From the front you look straight at the end of the left shoulder's drive. Cover it with a gloss black guard that moves with the upper arm.

Origin is where the drive's fore-and-aft axis meets the upper arm's axis; x outward, y to the rear, z up. The drive's end is 64 mm across at y = -47, with a 25 mm boss to y = -55. Below it lies a bracket 76 wide whose side edges, at x = ±38, have M3 threads at y = 12, z = -43. A 64 mm barrel hangs from the bracket down the arm's axis. The drive's cable comes forward along the outer side, near x = 48, between z = -4 and -14.

The guard sees knocks only and must come off without disturbing the cable. Make one a year.

What shows is the front, so the guard is a 2.5 mm front face with just enough side to hold it. The face lies at y = -63.5, which leaves 6 mm between its back and the drive's boss. Its top is round, 44 mm in radius, and its foot reaches z = -65.

The sides exist only below z = -34. The cable passes above them, so the guard pulls off forwards without touching it. The underside is open from x = -35 to 38, round the hanging barrel.

The two cheeks run back to y = 19 and meet the bracket's threads. Bosses 9 mm across bridge the distance to its edges: 6 mm on the inner side and 24 on the outer, where the guard is wider. One M3 button screw goes through each.

It is printed in PA12 powder and painted; at one piece no mould would pay.

The model, in build123d:

```python
"""Shoulder guard L."""

import math
from dataclasses import dataclass
from build123d import *

CLEAR = {2: 2.4, 2.5: 2.9, 3: 3.4, 4: 4.5, 5: 5.5, 6: 6.6}
FLANGE_T = 7
HUB_SHOULDER = 3
FRONT_BEARING = (15, 24, 5)
COVER_FLOOR = 2.5
MAGNET_GAP = 2.6
BOARD_T = 1.6
INSULATOR_T = 0.5
CABLE_NOTCH = 7
INPUT_T = 11


@dataclass(frozen=True)
class Drive:
    """One size of joint: strain wave cup set, crossed roller bearing and frameless motor to their catalogue sizes."""
    tag: str
    od: float  # gear housing
    rear_d: float  # motor housing
    length: float  # output face to the cover's back
    flange_d: float
    link_pcd: float
    link_screw: float
    pilot: float
    seal_d: float
    cross: tuple  # crossed roller bearing: bore, outside, width, rollers' circle
    spline: tuple  # circular spline: outside, width, bolt circle, screw
    cup: tuple  # flexspline: pitch diameter, depth, boss, boss thickness, bore, bolt circle, screws, screw, screw length, washer ring
    wave: tuple  # wave generator: hub, hub height, bore, set screw
    motor: tuple  # outside, stack, end winding, stator bore, rotor bore
    rear_pcd: float
    ratio: int
    rated: float
    peak: float
    speed: float
    brake: tuple = ()  # outside, height, bolt circle, screw
    lead_d: float = 5.5  # the hole for the motor's leads, which lies wholly beside the brake

    rear_tag = property(lambda s: "" if not s.brake else " L" if s.tag == "L" else " A")  # of end cap, cover and brake
    dowel_r = property(lambda s: max(s.link_pcd / 2, s.cup[5] / 2 + 5.5))
    cross_end = property(lambda s: FLANGE_T + s.cross[2])
    cup_z = property(lambda s: s.cross_end + HUB_SHOULDER)
    seat = property(lambda s: s.cup_z + s.cup[1])
    top = property(lambda s: s.seat + s.spline[1])
    room_d = property(lambda s: math.ceil(s.cup[0]) + 2)
    wall = property(lambda s: s.top + 2 + FRONT_BEARING[2])
    stack_z = property(lambda s: s.wall + 1 + s.motor[2])
    end = property(lambda s: s.stack_z + s.motor[1] + s.motor[2] + 3.5)
    cap_z = property(lambda s: s.end + (5 if s.brake else 3))
    cover_d = property(lambda s: s.rear_pcd - 9)
    lead_r = property(lambda s: (s.brake[0] + s.lead_d) / 2 if s.brake else s.cover_d / 2 - 3.6)
    land_d = property(lambda s: math.floor(s.cross[3]) - 1)  # of the faces that clamp the inner ring
    board_z = property(lambda s: s.length - COVER_FLOOR - INSULATOR_T)
    shaft_end = property(lambda s: s.board_z - BOARD_T - MAGNET_GAP)
    set_z = property(lambda s: s.seat - s.wave[1] / 2)
    back = property(lambda s: s.top + INPUT_T)
    end_screw = property(lambda s: s.wave[3] + 1)
    notch_z = property(lambda s: s.cap_z - 1 + CABLE_NOTCH / 2)


MEDIUM = Drive("M", 76, 64, 94, 48, 38, 5, 16, 54, (30, 55, 10, 42.1), (70, 7.5, 62, 3), (50.8, 21.3, 32, 4.3, 14, 23, 8, 5, 25, 1.5), (20.9, 4.7, 9, 3), (50, 14, 4, 35, 26), 56, 160, 43, 120, 130)
PLATE_T = 8
SHELL_WALL = 2.5
ARM_DROP = MEDIUM.od / 2 + 1 + PLATE_T  # roll axis to the back of the upper arm drive
GUARD_Y, GUARD_LOW, GUARD_X, GUARD_SCREW_Y = -63.5, -65, (-44, 62), 12
X, Y, Z = Vector(1, 0, 0), Vector(0, 1, 0), Vector(0, 0, 1)
CUT = Mode.SUBTRACT
DOWN = (Align.CENTER, Align.CENTER, Align.MAX)


def frame(at, z=Z, x=None):
    """A place whose z and x point the ways given."""
    return Plane(origin=at, z_dir=z, x_dir=x).location


def polar(r, degrees):
    return r * math.cos(math.radians(degrees)), r * math.sin(math.radians(degrees))


def outline(*rounds):
    """The face that a band makes round circles (x, y, r), given counter-clockwise; r = 0 is a corner."""
    ways = [math.degrees(math.atan2(b[1] - a[1], b[0] - a[0]) - math.acos((a[2] - b[2]) / math.dist(a[:2], b[:2]))) for a, b in zip(rounds, rounds[1:] + rounds[:1])]
    on = lambda c, way: Vector(*c[:2]) + Vector(*polar(c[2], way))
    edges = []
    for k, c in enumerate(rounds):
        turn = (ways[k] - ways[k - 1]) % 360
        if c[2] and 0.01 < turn < 359.99:
            edges.append(Edge.make_three_point_arc(on(c, ways[k - 1]), on(c, ways[k - 1] + turn / 2), on(c, ways[k])))
        edges.append(Edge.make_line(on(c, ways[k]), on(rounds[(k + 1) % len(rounds)], ways[k])))
    return Face(Wire(edges))


def polygon(points):
    return Face(Wire.make_polygon([Vector(*p) for p in points]))


def slab(face, z0, z1, mode=Mode.ADD, on=Location()):
    """Extrudes a face from z0 to z1 of the place on."""
    extrude(face.moved(on * Pos(0, 0, z0)), z1 - z0, dir=Plane(on).z_dir, mode=mode)


def drilled(places, d, depth):
    """Holes that go in against the z of each place."""
    with Locations(*places):
        Cylinder(d / 2, depth, align=DOWN, mode=CUT)


def bosses(places, d, depth):
    with Locations(*places):
        Cylinder(d / 2, depth, align=DOWN)


def guard_screws():
    return [(frame((x, GUARD_SCREW_Y, PLATE_T / 2 - ARM_DROP), X * math.copysign(1, x)), abs(x) - MEDIUM.od / 2) for x in GUARD_X]


inner, outer = GUARD_X
face = lambda t: outline((0, -6, -inner - t), (inner + 4, GUARD_LOW + 4, 4 - t), (outer - 10, GUARD_LOW + 10, 10 - t), (outer - 12, -34, 12 - t))
front = frame((0, GUARD_Y, 0), -Y, X)
with BuildPart() as guard:
    slab(face(0), GUARD_Y - GUARD_SCREW_Y - 7, 0, on=front)
    slab(face(SHELL_WALL), -100, -SHELL_WALL, CUT, front)
    slab(polygon([(-80, -34), (-35, -34), (-35, -80), (38, -80), (38, -34), (80, -34), (80, 80), (-80, 80)]), -100, -SHELL_WALL, CUT, front)
    for place, grip in guard_screws():
        bosses([place], 9, grip)
        drilled([place], CLEAR[3], grip)

result = guard.part
```
